- Rear track wheel of a pool robot. It also passes torque between the track and a brush roller, at 55 rpm.
- Datum: the machine's centre plane; distances run outboard along the axle, in mm.
- Track: from 155 to 191, 20 teeth to the turn at 10.39 pitch. Its teeth reach 3.8 below the pitch line and are 4.8 wide at the tip, 5.8 at the root. From 185.5 outward they reach 7.3 below. Between the teeth its inner face lies 0.8 below the pitch line.
- Roller end: a hexagon from 170.3 to 188, 19 across flats at its outer end and widening at 0.6° a side to 19.4 at its inner end, with a pilot for a 4.2 thread-forming screw in its end.
- A fixed bearing seat, 38 across, reaches out to 170.
- A cover's inner face begins at 195.
- Load: 45 N in each run of track; up to 8 N m in a jam.
- Wet, gritty, chlorinated.
- Two per machine: 80,000 a year.

The track's middle is at 173 and the bearing seat ends at 170, so the wheel is hollow on its inner side and wraps round the seat. A recess of about 26 mm radius clears the 19 mm seat and keeps the track's 90 N close to the bearing.

The toothed rim has a pitch radius of 33.08 mm and 2.2 to 2.8 mm of wall under its tooth gaps. Outboard of the teeth a groove takes the track's taller ones, and a 2.5 mm flange at 191.5 stops the track from walking off. The wheel ends at 194, 1 mm short of the cover.

A 2.5 mm web carries the hub. Its hexagon socket, 17.5 mm long and 19.15 mm across flats at its floor, widens with the roller's hexagon to 19.5 mm at its mouth and takes the torque, so the single screw through the 2.5 mm end wall only holds the wheel on.

Acetal suits wet, gritty teeth. The mould opens along the axle, with 0.6° on teeth and socket. The groove is shut in between teeth and flange, so two slides form it from the sides and draw back before the wheel is ejected.

The part in CadQuery (millimetres):

```python
"""Small wheel."""

import math
import cadquery as cq

WALL = 2.5
DRAFT = 1.0
FINE = 0.6  # draft of ribs, bores and teeth
ROUND = 1.25
CLEAR = 4.8
SMALL_TEETH = 20
TOOTH_PITCH = 10.391
SMALL_R = SMALL_TEETH * TOOTH_PITCH / math.tau
BELT_IN = -0.8
TOOTH_TIP = -3.8
GUIDE_TIP = -7.3
WHEEL_IN = 154.5
WEB_IN = 182.3
WEB_OUT = 184.8
TRACK_OUT = 191
WHEEL_OUT = 194
REAR_HEX = 19


def tan(degrees):
    return math.tan(math.radians(degrees))


def turned(profile):
    """Revolves (radius, height) about the wheel's axis."""
    return cq.Workplane("XZ").polyline(profile).close().revolve(360, (0, 0, 0), (0, 1, 0))


def sprocket(radius, teeth, z, less):
    def at(k, along, lift):
        r, angle = radius + lift - less, (k * TOOTH_PITCH + along) / radius
        return r * math.cos(angle), r * math.sin(angle)

    outline = cq.Workplane("XY", origin=(0, 0, z)).moveTo(*at(0, -3.3 - less, BELT_IN))
    for k in range(teeth):
        outline = (
            outline.lineTo(*at(k, -2.8 - less, TOOTH_TIP - 0.3))
            .lineTo(*at(k, 2.8 + less, TOOTH_TIP - 0.3))
            .lineTo(*at(k, 3.3 + less, BELT_IN))
            .threePointArc(at(k, TOOTH_PITCH / 2, BELT_IN), at(k + 1, -3.3 - less, BELT_IN))
        )
    return outline.close().val()


FLANGE_IN = TRACK_OUT + 0.5


def tyre(radius, teeth, flange):
    """The toothed rim, the groove for the guide teeth, the flange and the web."""
    floor = radius + GUIDE_TIP - 0.5
    rim = cq.Solid.makeLoft(
        [sprocket(radius, teeth, WHEEL_IN, taper(WEB_OUT - WHEEL_IN)), sprocket(radius, teeth, WEB_OUT, 0)],
        True,
    )
    groove = (
        turned([
            (0, WEB_IN), (floor + 2, WEB_IN), (floor + 2, WEB_OUT), (floor, WEB_OUT),
            (floor, FLANGE_IN), (flange, FLANGE_IN), (flange - 0.1, WHEEL_OUT), (0, WHEEL_OUT),
        ])
        .edges("%CIRCLE").edges(cq.selectors.RadiusNthSelector(0)).fillet(ROUND)
        .edges(">Z").fillet(0.8)
    )
    return cq.Workplane(obj=rim).union(groove).cut(hollow(floor - 2.3, WHEEL_OUT, WEB_OUT, DRAFT))


def hollow(radius, mouth, floor, draft):
    """A round pocket with a rounded foot."""
    return (
        turned([(0, mouth), (radius, mouth), (radius - abs(floor - mouth) * tan(draft), floor), (0, floor)])
        .edges("%CIRCLE").edges(cq.selectors.RadiusNthSelector(0)).fillet(ROUND)
    )


def hub(radius, inner, outer):
    """A hub from one end to the other, rounded into both faces of the web."""
    return (
        turned([
            (0, inner), (radius - taper(WEB_IN - inner), inner), (radius, WEB_IN), (radius + 1.5, WEB_IN),
            (radius + 1.5, WEB_OUT), (radius, WEB_OUT), (radius - 0.2, outer), (0, outer),
        ])
        .edges("%CIRCLE").edges(cq.selectors.RadiusNthSelector(2)).fillet(ROUND)
        .edges(">Z").fillet(0.8)
    )


HEX_IN, HEX_END = 170.5, 188


def taper(length):
    return length * tan(FINE)


flats = REAR_HEX + 0.15
socket = (
    cq.Workplane("XY", origin=(0, 0, HEX_IN))
    .polygon(6, 2 * (flats + 2 * taper(HEX_END - HEX_IN)) / math.sqrt(3))
    .workplane(offset=HEX_END - HEX_IN)
    .polygon(6, 2 * flats / math.sqrt(3))
    .loft(ruled=True)
)
bore = cq.Workplane("XY", origin=(0, 0, HEX_END - 1)).circle(CLEAR / 2).extrude(WHEEL_OUT - HEX_END + 1)

result = (
    tyre(SMALL_R, SMALL_TEETH, SMALL_R - 1)
    .cut(hollow(SMALL_R + TOOTH_TIP - 2.9, WHEEL_IN, WEB_IN, FINE))
    .union(hub(13.6, HEX_IN, HEX_END + WALL))
    .cut(socket)
    .cut(bore)
)
```
